A drone's arm is a carbon tube, 45 mm outside and 41 mm inside. On top it has a slot 48 mm long and 26 mm wide with 10 mm corner radii, where power and signal leads rise out of the tube into the motor controller. The cut carbon is sharp and conductive, and the arm vibrates, so the leads must never touch it.

The controller's underside lies 25 mm above the tube's axis.

The same place must hold the end of a 3 mm shock cord. It runs inside the tube, 11 mm above the axis, and pulls toward the hinge with up to 31 N.

Make 1,200 a year.

The slot's edge follows a round tube, so its height changes: about 16 to 18 mm above the axis at the sides, and 20.5 to 22.5 mm at the ends. A straight collar from 14 to 24 mm covers it everywhere and stays 1 mm below the controller.

The collar is 47.8 × 25.8 mm, which leaves 0.1 mm all round for adhesive. Its 1.5 mm wall leaves the leads an opening of 44.8 × 22.8 mm, only 43 mm long where the cord's ear stands in it, and its rims are rounded by 0.6 mm.

At the hinge end an ear, 3 mm thick and 8 mm wide, hangs down to the cord's line and has a 3.4 mm hole. The cord is knotted behind it. Its pull presses the collar's end against the end of the slot, so the bond only has to keep the collar from tipping.

PA12 insulates, and powder printing forms collar and ear together without a tool.

The model, in OpenSCAD:

```openscad
// Slot liner. Bonded into the tube's slot, it keeps the leads off the carbon.

$fn = 96;

esc_slot = [48, 26];  // the leads' way out of the tube
liner_wall = 1.5;
liner_z = [14, 24];
cord_z = 11;
cord_d = 3;

length = esc_slot[0] - 0.2;
width = esc_slot[1] - 0.2;
corner_r = 9.9;
edge_r = 0.6;
eps = 0.01;

// Centre of the corner arcs
corner_x = length / 2 - corner_r;
corner_y = width / 2 - corner_r;

module rounded_square(size, r) {
    offset(r = r) offset(delta = -r) square(size);
}

// The wall's section, at its distance from the corner's centre
module wall_section() {
    translate([corner_r - liner_wall, liner_z[0]])
        rounded_square([liner_wall, liner_z[1] - liner_z[0]], edge_r);
}

module liner() {
    for (mx = [0, 1], my = [0, 1])
        mirror([mx, 0, 0]) mirror([0, my, 0])
            translate([corner_x, corner_y, 0])
                rotate_extrude(angle = 90) wall_section();

    // Short sides
    for (mx = [0, 1])
        mirror([mx, 0, 0])
            translate([corner_x, corner_y + eps, 0])
                rotate([90, 0, 0])
                    linear_extrude(2 * (corner_y + eps)) wall_section();

    // Long sides
    for (my = [0, 1])
        mirror([0, my, 0])
            translate([-corner_x - eps, corner_y, 0])
                rotate([90, 0, 90])
                    linear_extrude(2 * (corner_x + eps)) wall_section();
}

module cord_tab() {
    translate([0.3 - length / 2, 0, 0])
        rotate([90, 0, 90])
            linear_extrude(3)
                translate([-4, cord_z - 4])
                    rounded_square([8, liner_z[0] + 4 - (cord_z - 4)], 2);
}

difference() {
    union() {
        liner();
        cord_tab();
    }
    translate([-length / 2, 0, cord_z])
        rotate([0, 90, 0])
            cylinder(d = cord_d + 0.4, h = 4);
}
```
